At the outer tip of an ATV's front suspension arm, this piece joins two tubes to a ball joint. Take the ball's centre as datum. The bought joint presses into a 34 mm seat; its body reaches 9 mm toward the stud and 8 mm away from it, followed by a tail 27 mm across and 8 mm long. The arm's tubes are 22 mm across. They arrive 42 mm inboard with their axes 13 mm to each side of the middle, closing at about 9.5° each. At full bump the spring loads the joint with about 1.7 kN, pushing it away from its stud. The same piece serves upper and lower arms on both sides, 20 a year, in mud and spray.

The load pushes the joint away from its stud, so the seat gets a floor there. A 34 mm bore, 20 mm deep, ends on a shoulder 3 mm wide and 4 mm thick, and a 28 mm hole lets the joint's tail through. The spring then presses the joint home, and the press fit alone need not hold it.

The block is 24 mm thick, 1 mm more than the tubes on each face. Its inboard edge is 58 mm wide, which leaves nearly 5 mm outside each tube for the weld. From there it narrows to a rounded nose with at least 6 mm of wall around the bore.

It is milled from S355 flat bar, which welds well to the tubes. The outline is symmetrical, so turning the piece over suits the upper arm.

The part in FreeCAD (millimetres):

```python
"""Wishbone end."""

import FreeCAD as App
import Part
from FreeCAD import Vector

LEAD_IN = 0.5

SOCKET_REACH = 42
SOCKET_T = 24
SOCKET_BORE = 34
SOCKET_FLOOR, SOCKET_HOLE = -8, 28


def seat(diameter, mouth, floor):
    """A bore with a lead-in at its mouth."""
    bore = Part.makeCylinder(diameter / 2, mouth - LEAD_IN - floor, Vector(0, 0, floor))
    lead_in = Part.makeCone(diameter / 2, diameter / 2 + LEAD_IN, LEAD_IN, Vector(0, 0, mouth - LEAD_IN))
    return bore.fuse(lead_in)


SOCKET_OUTLINE = [(-29, -SOCKET_REACH), (29, -SOCKET_REACH), (21, 23), (-21, 23)]

corners = [Vector(x, y, -SOCKET_T / 2) for x, y in SOCKET_OUTLINE]
part = Part.Face(Part.makePolygon(corners + corners[:1])).extrude(Vector(0, 0, SOCKET_T))
for radius, side in ((2, -1), (22, 1)):
    upright = [e for e in part.Edges if e.BoundBox.ZLength > SOCKET_T / 2 and e.CenterOfMass.y * side > 0]
    part = part.makeFillet(radius, upright)

part = part.cut(seat(SOCKET_BORE, SOCKET_T / 2, SOCKET_FLOOR))  # the spring's load presses the joint onto this shoulder
part = part.cut(Part.makeCylinder(SOCKET_HOLE / 2, 2 * SOCKET_T, Vector(0, 0, -SOCKET_T)))

result = part.removeSplitter()
Part.show(result)
```
